When a handheld yarn hardness tester isn't sending readings to a PC, its 2.5 mm data socket needs a stopper to keep out the lint that fills the air of dye houses and warping rooms; 3,000 are needed a year. The socket is rigid nylon with a plain round bore of 2.55 mm, open for 11.4 mm inward from its outer face, which is 4 mm across and about level with the side of the housing. The stopper carries no load except the push and pull of two fingers, has to go in and out many times without tools and stay put while the tester is handled, and may stand out no more than 15 mm from the socket's face.

The stopper has to seal and grip a plain, rigid bore, so it must be the part that gives. I mould it in rubber, in one piece.

The pin is 2.4 mm in diameter and 6 mm long, which leaves 5.4 mm of the bore free beyond it. It has 0.075 mm of clearance all round, so only two rounded rings rub, 2 and 4 mm in from the face. They are 2.9 mm across and are squeezed by (2.9 - 2.55) / 2.9 = 12%. That closes the gap to lint twice and holds the plug by friction. A 0.3 mm chamfer leads the pin in.

Outside, the neck is 2.8 mm across, 0.25 mm more than the bore. Its own step would be no sure stop: it would be only 0.125 mm wide all round, and the neck is thinner than the 2.9 mm rings that the fingers have just pushed in. A firm push could drive the neck in after them and leave the fingers little or nothing to pull on. So the neck has a collar at its root, 4 mm across like the socket's face and 1 mm thick, which meets that face with a step 0.725 mm wide when the pin is home. The neck ends in a 3.2 mm ball, which gives the fingers an edge to pull on. The plug stands out 4.7 mm.

The mould parts through the plug's axis, so rings, collar and ball all release sideways without undercuts.

The part in OpenSCAD (millimetres):

```openscad
// Port plug.

$fn = 96;

EDGE = 0.3;  // chamfer on the pin's end
STUB_D = 2.8;
STUB_L = 4.7;
STUB_TIP_D = 3.2;
STUB_COLLAR_D = 4;  // as wide as the socket's face, which stops it
STUB_COLLAR_H = 1;

pin = 2.4;
reach = 6;
bead = 0.25;
tip = STUB_L - STUB_TIP_D / 2;

module half_disc(d) {
    intersection() {
        circle(d = d);
        translate([0, -d]) square([d, 2 * d]);
    }
}

rotate_extrude() {
    polygon([
        [0, -reach],
        [pin / 2 - EDGE, -reach],
        [pin / 2, -reach + EDGE],
        [pin / 2, 0],
        [STUB_COLLAR_D / 2, 0],
        [STUB_COLLAR_D / 2, STUB_COLLAR_H],
        [STUB_D / 2, STUB_COLLAR_H],
        [STUB_D / 2, tip],
        [0, tip]
    ]);
    translate([0, tip]) half_disc(STUB_TIP_D);
    for (z = [-reach / 3, -2 * reach / 3])  // rings, squeezed 12% in the socket
        translate([pin / 2 - bead, z]) circle(r = 2 * bead);
}
```
